Just above the tubes of a sample changer, a thin needle slides through a guide that keeps it on line. The guide's body is metal; this is the piece that the needle touches.

Measured upward from the body's underside:

- A 5 mm reamed seat runs from 0 to 20 mm and ends at a shoulder with a 4 mm opening.
- An M3 set screw presses from the side at 15 mm.
- The needle is stainless tube, 1.5 mm outside. It comes from above and travels 140 mm.
- When raised, its point rests 12.75 mm above the underside and must still be guided.
- A new needle is fed in blind from above.
- The piece wears, so users replace it from below. Water, buffers and common solvents run down the needle.

Yearly need: 300, plus spares.

A wearing sleeve should spare the needle, so it is acetal: it slides dry on steel and withstands water and most solvents. Turning from rod makes it in one chucking.

The outside is 4.96 mm, a slip fit in the 5 mm seat, and the set screw holds it. It is 10 mm long and lies against the shoulder, so it spans 10 to 20 mm above the underside. The raised point then has 2.75 mm of bush below it and never leaves its guide.

The bore is 1.7 mm, 0.1 mm of play a side on the needle. That is close enough to steer the needle and loose enough not to drag. A 90° funnel, 4.2 mm wide, opens the top to lead a new needle in. The top outer edge has a 0.2 mm chamfer, which helps the bush into its seat from below.

The funnel has to be wider than the 4 mm opening above it, where the needle's edge can stray 2 mm from the middle. A 3.2 mm funnel would reach only 1.6 mm, and a needle fed in blind could stop on the flat rim; this one reaches 2.1 mm. The chamfer is kept to 0.2 mm, which leaves a rim 0.18 mm wide against the shoulder.

The part in CadQuery (millimetres):

```python
"""Guide bush; z = 0 is its lower end, 10 mm above the underside of the guide's body."""

import cadquery as cq

GUIDE_BUSH_D, GUIDE_BUSH_L, GUIDE_BORE, GUIDE_FUNNEL = 5, 10, 1.7, 4.2  # the funnel is wider than the 4 mm opening above it
GUIDE_BUSH_R = GUIDE_BUSH_D / 2 - 0.02

bush = (
    cq.Workplane("XY")
    .circle(GUIDE_BUSH_R)
    .extrude(GUIDE_BUSH_L)
    .faces(">Z")
    .edges()
    .chamfer(0.2)  # the small chamfer leaves a rim round the funnel
    .faces(">Z")
    .workplane(origin=(0, 0, GUIDE_BUSH_L))
    .cskHole(GUIDE_BORE, GUIDE_FUNNEL, 90)
)

result = bush
```
